Right body shell of a walking toy cat, 200,000 a year. Datum: x outward from the seam; (y rearward, z above floor), mm.

- Left half: 3.7 spigots with screw pilots at (-18,65), (-12.5,52), (28,87.5), (87,53) and, from a boss 2.7 across the seam, (82,79).
- Gearbox: 3.9 pegs at (22,75), (62,58.6), x 9.2–15.2.
- Crank: 14.35 journal at (1.5,60).
- Front leg: 6.3 slot sliding at (2.6,71); 107 N.
- Rear leg: rim x 22.5, stepped bore 8.25/6.2, pivot (72,57); 110 N, 6 outboard of rim. Its hub ends at x 30.7, held by a 2.3 × 8 tapping screw, head 8, on the pivot.
- Side bar: 7 pin, 12.5 above that pivot, moving ±3.
- Neck: 36 groove, axis (-4,98), 21° forward; 3.3 notch at its side for a key.
- Chest lamp: 26.2 flange at (-35.3,80.5), facing 38° down; its board has a 2.8 notch at the side for a key.
- Tail: eye 8.8 × 5.2 at (82,79); 5 stem leaving at (86.3,86), some 25° rearward.
- Tray wing: 16 × 1.3 at (45.5,42.9), x to 21.3.
- Circuit board: 32 × 28 × 1 at (53,81).
- Battery door: y 20.9–81.7, x to 18.6.
- Switch knob: 4.2 × 7.5, y 12.5 ±1.
- Leash point at the chest seam.

A hand presses the back with 50 N.

Nearly every interface here points along x, so the shell is an ABS moulding drawn sideways, with 1.8 mm walls. The posts, sockets and leg recesses all come out in that one direction.

The rear leg's load sets the hip post. 110 N acting 6.1 mm from the root of an 8 mm post gives 110 × 6.1 / 49.5 = 14 MPa, which ABS carries. The post steps down to 6 mm for the outer bore, and a rib braces it inside the shell.

The crank's journal gets a 14.75 mm bore. It runs clear, and bears only when a hand loads the paw. The bearing stands on a pad 0.6 mm proud of the recess.

This half closes last, over units already standing in the left one. Its sockets for gearbox, tray and board therefore have lead-ins and only need to find them. The screw bosses have a socket for the spigot, a 2 mm floor and a 5 mm well. The leash lug is a low bridge that reaches across the seam into the other half's notch.

The model, in FreeCAD:

```python
"""Torso right. Drawn with x outward from the seam; the last step mirrors it, so the finished part lies at negative x."""

import math
import FreeCAD as App
import Part
from FreeCAD import Vector

WALL = 1.8
RIB = 1.2
SKIN_DRAFT, DRAFT = 1.5, 0.7  # degrees: sculpted faces; bosses, ribs and recesses
PLAY = 0.15  # a side, between mouldings
LEAD = 0.5  # lead-in on bores, sockets and pegs
SCREW_L = 8
PILOT = 1.9
SCREW_HOLE = 2.5
SPIGOT_D, SPIGOT_L, WELL_D, WELL_FLOOR = 3.8, 1.5, 5, 2
CRANK_AT, HIP_AT = (1.5, 60), (72, 57)
GUIDE_AT, GUIDE_D = (2.6, 71), 6  # peg in the shoulder's slot
THROW = 3
HIP_LEVER = 12.5
RECESS_X, LEG_X, POST_END, POST_D = 21.5, 22.5, 31, 6
STEP_END = 27.5
HIP_STEP_D = 8
JOURNAL_D = 14.4
JOURNAL_PLAY = 0.35
JOURNAL_PAD = 0.6
BAR_X = 15.3
BAR_T = 3
BAR_W = 8
BAR_PIN_D = 7
BRACE_T = 1.4
BRACE_X = 15.7
BRACES = [((2.6, 73.4), 35), (HIP_AT, 17)]  # middle and length; each points at a peg of the gearbox
BOX_X = 9.2
BOX_PEGS = [(22, 75), (62, 58.6)]
BOX_PEG_D = 4
BAR_GUIDES = [(24, 62.6), (56, 66.9)]
TORSO = ([(95, 62, 3.1), (93, 79, 3.2), (83, 90.5, 3.2), (62, 94, 2.9), (40, 94, 2.4), (20, 96, 2.6), (2, 97, 3.1), (-16, 91, 3), (-23.5, 80, 2.6),
          (-24.5, 64, 2.4), (-21.5, 53, 2.3), (-15, 46, 2.5), (-6, 41, 2.8), (10, 37.5, 3.4), (40, 36.5, 4), (72, 37.5, 4), (89, 45, 3.4)], 28, (38, 63, 0.55, 0.05))
SHOULDER_RECESS = [(29.6, 53), (27.6, 65), (23, 76), (15.3, 84.8), (4, 87.2), (-5.7, 80.8), (-11.5, 70.5), (-13.5, 58.7), (-10.5, 47.5), (-7, 36), (3, 29), (15, 27), (28, 31), (32.8, 41.5)]
THIGH_RECESS = [(93, 55), (93.5, 67), (88.5, 78.5), (78, 84.3), (66, 84.3), (57.3, 76), (55, 64.5), (57.5, 53), (58.5, 41), (61, 30), (72, 25), (84, 25), (95, 32), (94, 43.5)]
BROW = [(24, 65), (23.8, 77), (15.9, 85.8), (4, 88.3), (-6.7, 81.8), (-12.7, 71), (-14.4, 61), (-10.5, 53), (0, 53), (14, 56)]
BROW_SLOPE, BROW_TOP, BROW_FADE = [(14, 4), (19, 3.5), (26.6, 0)], 84, 5.5  # rows (x, flare) at that height; it leans in below
BREASTPLATE, BREASTPLATE_H = [(-3, 51.7), (13.3, 62), (12.6, 81.5), (-3, 82.3)], 0.9  # (x, z)
SHIELD, SHIELD_H = [(-3, 55.7), (7.8, 61.5), (8.1, 67.3), (-3, 67.9)], 1.5
CHEST_LINE = [(-23, 62.3), (-17.5, 55.7), (-8, 47.5)]
SADDLE, SADDLE_H = [(50, 106), (24, 104), (22, 93), (26, 83), (33, 76.8), (42, 75.2), (50, 78.5), (57, 84), (66, 87.5), (76, 90), (76, 101)], 0.6
GROOVE_W, GROOVE_DEPTH = 1, 0.4
NECK_AT, NECK_TILT, NECK_KEY = (-4, 98), 21, 3
COLLAR = [(0, -15), (20, -15), (24.2, -7.5), (22.9, -1.2), (21.7, -0.25), (18.2, 0), (0, 0)]  # (radius, height)
COLLAR_ROOM = [(0, -14), (18, -14), (22.2, -7.3), (20.3, -2), (18.2, -1.8), (18.2, 14), (0, 14)]
LAMP_AT, LAMP_TILT = (-35.3, 80.5), 38
BOWL = [(0, -10.5), (8, -9.7), (13.6, -6.6), (15.6, -4), (15.7, -1.6), (14.5, -0.3), (11.7, 0), (0, 0)]
BOWL_ROOM = [(0, -8.8), (7.4, -8), (11.9, -5.3), (12, -4.1), (13.3, -4), (13.3, -1.6), (11.7, -1.5), (11.7, 4), (0, 4)]
STEM_Z, STEM_R, STEM_SPAN = 82.3, 4, (17, 30.5)  # wire passage behind the lamp
RIM_BLEND = 2.2
LEASH_SLOT = (-12.5, 44, 35, 7, 1.8)  # place, slope, length, half width
LEASH_LUG, LEASH_EYE = (6.4, 1.1, 2), (3, 1.1)  # length, height over the slot's middle, width; length and roof of the passage for the cord
TAIL_EYE, TAIL_HOLE = (82, 79), ((86.3, 86), 25, 6.2)  # place, lean, diameter
TORSO_SCREWS = [((-18, 65), 180), ((-12.5, 52), 225), ((28, 87.5), 90), ((87, 53), -20)]  # place, direction of the tie rib
TAIL_EYE_T = 5.2
DOME_FLANGE = (13.1, -2.8, -1.65)
TRAY_AT, TRAY_WALL, BAY = (47.5, 42.2), 1.3, (34.4, 48.4, 9.4)
TRAY_TOP = TRAY_AT[1] + BAY[2] + TRAY_WALL
WING_Y, WING_L, WING_X, TRAY_LEDGES = -2, 16, 21.3, (-20, 21)
DOOR_Y = (20.6, 82)
DOOR_X = 18.9
DOOR_SEAT_Z = TRAY_AT[1]
SWITCH_Y = 12.5
SWITCH_TRAVEL = 2
LEDGE_Z = 40.3
KNOB = (4.2, 7.5)
OVERTRAVEL = 0.6
BOARD_T = 1
SOUND_BOARD, SOUND_AT = (32, 28), (53, 81)
LAMP_BOARD_D = 26.2
LAMP_KEY = (1.2, 2.4)
TORSO_HALVES_GAP = TAIL_EYE_T / 2 + 0.1

XY = App.Placement()
YZ = App.Placement(Vector(0, 0, 0), App.Rotation(Vector(0, 1, 0), Vector(0, 0, 1), Vector(1, 0, 0)))
XZ = App.Placement(Vector(0, 0, 0), App.Rotation(Vector(1, 0, 0), 90))


def tilted(at, degrees):
    """A plane across the seam, tilted about x. Its own x points behind the seam, where round faces start and end."""
    return App.Placement(Vector(0, *at), App.Rotation(Vector(1, 0, 0), degrees) * App.Rotation(Vector(0, 0, 1), 180))


NECK_PLANE = tilted(NECK_AT, NECK_TILT)
LAMP_PLANE = tilted(LAMP_AT, 90 + LAMP_TILT)


def tan(degrees):
    return math.tan(math.radians(degrees))


def polar(radius, degrees, about=(0, 0)):
    return about[0] + radius * math.cos(math.radians(degrees)), about[1] + radius * math.sin(math.radians(degrees))


def grown(points, by):
    """An anticlockwise outline, moved outward."""
    ps, out = [Vector(p[0], p[1], 0) for p in points], []
    for a, p, b in zip(ps[-1:] + ps, ps, ps[1:] + ps[:1]):
        s, t = (p - a).normalize(), (b - p).normalize()
        q = p + Vector(s.y + t.y, -s.x - t.x, 0) * (by / (1 + s.dot(t)))
        out.append((q.x, q.y))
    return out


def oblong(at, length, width, degrees=0):
    """The corners of a rectangle about a place."""
    return [polar(b * width / 2, degrees + 90, polar(a * length / 2, degrees, at)) for a, b in ((-1, -1), (1, -1), (1, 1), (-1, 1))]


def spline(points, **options):
    curve = Part.BSplineCurve()
    curve.interpolate(points, **options)
    return curve


def outline(points, height, plane=YZ, smooth=False):
    corners = [plane.multVec(Vector(p[0], p[1], height)) for p in points]
    if not smooth:
        return Part.Wire([Part.makeLine(a, b) for a, b in zip(corners, corners[1:] + corners[:1])])
    ring, count = spline(corners, PeriodicFlag=True), len(corners)
    length = ring.length()
    cuts = [ring.FirstParameter]
    cuts += [ring.parameterAtDistance(length * k / count, ring.FirstParameter) for k in range(1, count)]
    cuts.append(ring.LastParameter)
    return Part.Wire([ring.toShape(a, b) for a, b in zip(cuts, cuts[1:])])


def slab(points, start, end, draft=DRAFT, plane=YZ, smooth=False):
    """A prism along the plane's normal that widens by its draft from start to end."""
    far = grown(points, abs(end - start) * tan(draft))
    return Part.makeLoft([outline(points, start, plane, smooth), outline(far, end, plane, smooth)], True, True)


def post(at, start, end, d, draft=DRAFT, plane=YZ, lead=0):
    """A round boss or hole along the plane's normal, d across at its start. A lead chamfers a boss there; a negative one opens a hole's mouth."""
    length = abs(end - start)
    base = plane * App.Placement(Vector(at[0], at[1], start), App.Rotation(Vector(1, 0, 0), 0 if end > start else 180))
    if lead:
        return turned([(0, 0), (d / 2 - lead, 0), (d / 2 + abs(lead) * tan(draft), abs(lead)), (d / 2 + length * tan(draft), length), (0, length)], base)
    shape = Part.makeCone(d / 2, d / 2 + length * tan(draft), length) if draft else Part.makeCylinder(d / 2, length)
    shape.Placement = base
    return shape


def pocket(points, mouth, end, draft=0, lead=LEAD):
    """A hole of that outline along x, with a lead-in at its mouth."""
    rows = [(lead, mouth), (0, mouth + math.copysign(lead, end - mouth)), (-abs(end - mouth) * tan(draft), end)]
    return Part.makeLoft([outline(grown(points, by), height) for by, height in rows], True, True)


def pilot(at, mouth, end):
    """A hole for a tapping screw, with draft."""
    return post(at, mouth, end, PILOT, -0.6)


def stripe(line, width, start, end):
    """A band that follows a line in side view, drawn along x."""
    path = spline([Vector(start, *p) for p in line])
    edge, length = path.toShape(), path.length()
    stops = [path.parameterAtDistance(length * k / 8, path.FirstParameter) for k in range(9)]
    sides = [[path.value(u) + edge.tangentAt(u).cross(Vector(way * width / 2, 0, 0)) for u in stops] for way in (1, -1)]
    rim = Part.Wire([spline(sides[0]).toShape(), Part.makeLine(sides[0][-1], sides[1][-1]),
                     spline(sides[1]).toShape(), Part.makeLine(sides[1][0], sides[0][0])])
    return Part.Face(rim).extrude(Vector(end - start, 0, 0))


def turned(profile, plane, grow=0, blend=()):
    """A body of revolution about the plane's normal, from rows (radius, height); the rows named in blend are rounded."""
    rows = [Vector(r if was else 0, 0, h) for (was, _), (r, h) in zip(profile, grown(profile, grow))]
    edges, start = [], rows[0]
    for k in range(1, len(rows)):
        p = rows[k]
        if k in blend:
            s, t = (p - rows[k - 1]).normalize(), (rows[k + 1] - p).normalize()
            half_turn = s.getAngle(t) / 2
            reach = RIM_BLEND * math.tan(half_turn)
            a, b = p - s * reach, p + t * reach
            middle = p + (t - s).normalize() * (RIM_BLEND * (1 / math.cos(half_turn) - 1))
            edges += [Part.makeLine(start, a), Part.Arc(a, middle, b).toShape()]
            start = b
        else:
            edges.append(Part.makeLine(start, p))
            start = p
    edges.append(Part.makeLine(start, rows[0]))
    body = Part.Face(Part.Wire(edges)).revolve(Vector(0, 0, 0), Vector(0, 0, 1), 360)
    body.Placement = plane
    return body


def pillow(rows, height, crown, inset=0, steps=13):
    """A smooth body that rises from an outline to a crown, with draft; it starts just behind the plane. inset gives a parallel skin."""
    cu, cv, flat_u, flat_v = crown
    base = [Vector(u, v, 0) for u, v, _ in rows]
    top = [Vector(cu + flat_u * (p.x - cu), cv + flat_v * (p.y - cv), 0) for p in base]
    runs, fulls = [(p - q).Length for p, q in zip(base, top)], [r[2] for r in rows]
    run, full = sum(runs) / len(rows), sum(fulls) / len(rows)
    knots = [0.0]
    for p, q in zip(base, base[1:] + base[:1]):
        knots.append(knots[-1] + (q - p).Length)
    rings = []
    for k in range(-1, steps + 1):
        out, up = polar(1, 90 * k / steps)
        size = (abs(out) ** full + abs(up) ** full) ** (1 / full)
        out, up = out / size, up / size
        rise = min(max(up, 0), 1)
        slope = math.atan2(run * rise ** (full - 1), height * abs(out) ** (full - 1))
        ring = [q + (p - q) * ((1 - rise ** n) ** (1 / n) * (1 - tan(SKIN_DRAFT) * height * up / r)) for p, q, r, n in zip(base, top, runs, fulls)]
        along = [((b - p).normalize() + (p - a).normalize()).normalize() for a, p, b in zip(ring[-1:] + ring, ring, ring[1:] + ring[:1])]
        rings.append([p + Vector(-t.y, t.x, 0) * (inset * math.cos(slope)) + Vector(0, 0, height * up - inset * math.sin(slope)) for p, t in zip(ring, along)])
    wires = [Part.Wire([spline([YZ.multVec(p) for p in ring], PeriodicFlag=True, Parameters=knots).toShape()]) for ring in rings]
    return Part.makeLoft(wires, True, False, False, 8)


def behind():
    """All that lies on the far side of the seam."""
    return Part.makeBox(100, 400, 400, Vector(-100, -200, -200))


def screw_bosses(at, gap=0):
    """Solids and holes of one screw through a seam: the right half's boss has a socket and the well."""
    floor = gap + SPIGOT_L
    start = gap if gap else -1  # a boss at the seam is trimmed together with the shell
    return [post(at, start, 33, WELL_D + 2 * RIB + 2 * (start - gap) * tan(DRAFT))], [post(at, gap, floor, SPIGOT_D + 0.1, 0, lead=-0.4), post(at, floor, floor + WELL_FLOOR, SCREW_HOLE, 0), post(at, floor + WELL_FLOOR, 40, WELL_D)]


def seam_screws(screws):
    """Bosses, their tie ribs, and their holes."""
    pairs = [screw_bosses(at) for at, _ in screws]
    ties = [slab(oblong(polar(6.5, way, at), 10, RIB - 0.2, way), 1, 30, 0.5) for at, way in screws]
    return [s for p in pairs for s in p[0]] + ties, [h for p in pairs for h in p[1]]


def torso_skin(inset=0):
    return pillow(*TORSO, inset)


def lamp_stem(grow=0):
    return post((0, 0), *STEM_SPAN, 2 * (STEM_R + grow), 0, tilted((0, STEM_Z), 90))


def leg_recesses(inset=0):
    return [slab(grown(r, inset), RECESS_X - inset, 34, 1, smooth=True) for r in (SHOULDER_RECESS, THIGH_RECESS)]


def torso_room(grow=0):
    room = torso_skin(WALL - grow)
    room = room.fuse(turned(COLLAR_ROOM, NECK_PLANE, grow))
    room = room.fuse(turned(BOWL_ROOM, LAMP_PLANE, grow))
    room = room.fuse(lamp_stem(grow))
    return room.cut(leg_recesses(WALL - grow))


def door_plan():
    lean = DOOR_X * tan(DRAFT)
    front, rear = DOOR_Y
    return [(0, front), (DOOR_X, front + lean), (DOOR_X, rear - lean), (0, rear), (-DOOR_X, rear - lean), (-DOOR_X, front + lean)]


def torso_openings():
    """Battery door, switch slot and tail hole: all open toward the seam."""
    at, lean, d = TAIL_HOLE
    return [slab(door_plan(), 25, DOOR_SEAT_Z + 4, 0, XY),
            slab(oblong((SWITCH_Y, 36), KNOB[1] + SWITCH_TRAVEL + 2 * OVERTRAVEL, 12), -2, KNOB[0] / 2 + PLAY, 0),
            post((0, 0), -5, 6, d, 0, tilted(at, -lean))]


def leash_slot():
    """The right half's passage under the lug."""
    (y, z, slope, _, half_width), depth = LEASH_SLOT, 4
    floor = -LEASH_LUG[1] + LEASH_EYE[1]
    return slab(oblong(polar(floor + depth / 2, 90 - slope, (y, z)), LEASH_EYE[0], depth, -slope), -2, half_width, 0)


def leash_lug():
    """A low bridge on the right half, across the seam under the breastplate."""
    (y, z, slope, *_), (length, height, width) = LEASH_SLOT, LEASH_LUG
    lug = Part.makeBox(length, height + WALL, width, Vector(-length / 2, -height, -width / 2))
    lug = lug.makeFillet(1, [e for e in lug.Edges if e.BoundBox.ZLength > width / 2])
    lug.Placement = YZ * App.Placement(Vector(y, z, 0), App.Rotation(Vector(0, 0, 1), -slope))
    return lug


def torso_shell():
    shell = torso_skin()
    # Raised panels: saddle, breastplate and its shield
    shell = shell.fuse(torso_skin(-SADDLE_H).common(slab(SADDLE, -1.5, 34, -1, smooth=True)))
    shell = shell.fuse(torso_skin(-BREASTPLATE_H).common(slab(BREASTPLATE, 14, 32, 0, XZ)))
    shell = shell.fuse(torso_skin(-SHIELD_H).common(slab(SHIELD, 15, 32, 0, XZ)))
    shell = shell.fuse(stripe(CHEST_LINE, GROOVE_W, 12.5, 30).common(torso_skin(-GROOVE_DEPTH)))
    # Collar, lamp bowl and the brow round the shoulder
    shell = shell.fuse(turned(COLLAR, NECK_PLANE, blend=(2, 3)))
    shell = shell.cut(post((0, 0), 0, 12, 2 * COLLAR[4][0], 0, NECK_PLANE))
    shell = shell.fuse(turned(BOWL, LAMP_PLANE, blend=(1, 2, 3, 4, 5)))
    shell = shell.fuse(lamp_stem(WALL))
    rings = [[Vector(x + (z - BROW_TOP) * tan(BROW_FADE), y, z) for y, z in grown(BROW, flare)] for x, flare in BROW_SLOPE]
    shell = shell.fuse(Part.makeLoft([Part.Wire([spline(ring, PeriodicFlag=True).toShape()]) for ring in rings], True, True))
    shell = shell.cut(leg_recesses())
    shell = shell.cut(torso_room())
    # Flat ledge for the switch slider and the door's tongues
    shell = shell.fuse(torso_room(0.5).common(slab([(3, 30), (DOOR_Y[0] + 2, 30), (DOOR_Y[0] + 2, LEDGE_Z), (3, LEDGE_Z)], -1, 19, 0.5)))
    shell = shell.cut(torso_openings())
    # Hip post, shoulder guide, the crank's bearing and the slot for the bar's pin
    floor, pad, inside = RECESS_X - 1, RECESS_X + JOURNAL_PAD, RECESS_X - WALL
    posts = [post(HIP_AT, floor, LEG_X - 0.1, HIP_STEP_D + 3, 0), post(HIP_AT, STEP_END, floor, HIP_STEP_D - 0.15, 0.6, lead=LEAD), post(HIP_AT, POST_END, floor, POST_D - 0.1, 0.6, lead=0.3)]
    posts += [post(CRANK_AT, floor, pad, JOURNAL_D + 3.2, 0), post(GUIDE_AT, floor, pad, GUIDE_D + 4, 0), post(GUIDE_AT, LEG_X + 4, floor, GUIDE_D - 0.1, 0.6, lead=LEAD)]
    shell = shell.fuse(posts[0].multiFuse(posts[1:]).removeSplitter())
    shell = shell.cut([pilot(HIP_AT, POST_END, POST_END - SCREW_L - 0.8), post(GUIDE_AT, floor + 1, LEG_X + 4, 2), post(CRANK_AT, inside, LEG_X, JOURNAL_D + JOURNAL_PLAY, 0, lead=-0.4),
                       pocket(oblong((HIP_AT[0], HIP_AT[1] + HIP_LEVER - 0.25), 2 * THROW + BAR_PIN_D + 1.6, BAR_PIN_D + 1.2), inside, LEG_X, lead=0.4)])
    # Keys against the turning of the head and of the lamp board
    shell = shell.fuse(slab(oblong((0.4 - COLLAR[5][0], 0), 2.8, NECK_KEY), -1.6, -0.2, 0, NECK_PLANE))
    return shell.fuse(slab(oblong((-LAMP_BOARD_D / 2, 0), 2 * LAMP_KEY[0], LAMP_KEY[1]), DOME_FLANGE[1] - 1.6, DOME_FLANGE[1] - 0.1, 0, LAMP_PLANE))


def torso_fittings():
    """Seats of the gearbox, the tray and the sound board, braces behind the legs' posts, and pads behind the side bar: solids and holes.
    The left half guides each unit nearly to the seam and holds it upright; the right half only has to find it with its lead-ins."""
    wing, mouth = (TRAY_AT[0] + WING_Y, TRAY_AT[1] + TRAY_WALL / 2), DOOR_X + 0.2
    solids = [post(at, BOX_X + 0.1, 30, BOX_PEG_D + 2.6) for at in BOX_PEGS] + [slab(oblong((wing[0], wing[1] - 0.8), WING_L + 3.2, TRAY_WALL + 5.1), mouth, 30)]
    holes = [post(at, BOX_X + 0.1, 19, BOX_PEG_D + 0.2, -0.5, lead=-LEAD) for at in BOX_PEGS] + [pocket(oblong(wing, WING_L + 0.4, TRAY_WALL + 0.3), mouth, WING_X + 0.2, 0.5)]
    reach = BAY[0] / 2 - 1
    for y in TRAY_LEDGES:
        solids.append(slab(oblong((TRAY_AT[0] + y, TRAY_TOP + 0.1 + (DOOR_X - reach) * tan(0.5) + BRACE_T / 2), 6, BRACE_T), reach, 30, 0.5))
        solids.append(slab(oblong((TRAY_AT[0] + y, TRAY_TOP - 2.5), RIB, 7), BAY[0] / 2 + TRAY_WALL + 0.05, 30))
    for (at, length), peg in zip(BRACES, BOX_PEGS):
        solids.append(slab(oblong(at, length, BRACE_T, math.degrees(math.atan2(peg[1] - at[1], peg[0] - at[0]))), BRACE_X, 30))
    solids += [slab(oblong(at, RIB, BAR_W), BAR_X + BAR_T + 0.3, RECESS_X - 1) for at in BAR_GUIDES]
    edge, board_z = SOUND_BOARD[0] / 2, SOUND_AT[1] + BOARD_T / 2
    start, lead = edge - 2.5, 0.8
    offset, width = 5, RIB - 0.1
    solids += [slab(oblong((SOUND_AT[0] + way * offset, board_z), width, BOARD_T + 2 * lead + 2), start, 30, 0.5) for way in (1, -1)]
    holes.append(pocket(oblong((SOUND_AT[0], board_z), SOUND_BOARD[1] + 0.4, BOARD_T + 0.3), start, edge + 0.1, 0.3, lead=lead))
    return solids, holes


bosses, holes = seam_screws(TORSO_SCREWS)
tail_boss, tail_holes = screw_bosses(TAIL_EYE, TORSO_HALVES_GAP)
fittings, sockets = torso_fittings()
solids = bosses + tail_boss + fittings
inner = solids[0].multiFuse(solids[1:]).removeSplitter().common(torso_room(0.5))

half = torso_shell().fuse(inner)
half = half.cut(behind())
half = half.cut(holes + tail_holes + sockets)
half = half.fuse(leash_lug())
half = half.cut(leash_slot())

result = half.mirror(Vector(0, 0, 0), Vector(1, 0, 0))
Part.show(result)
```
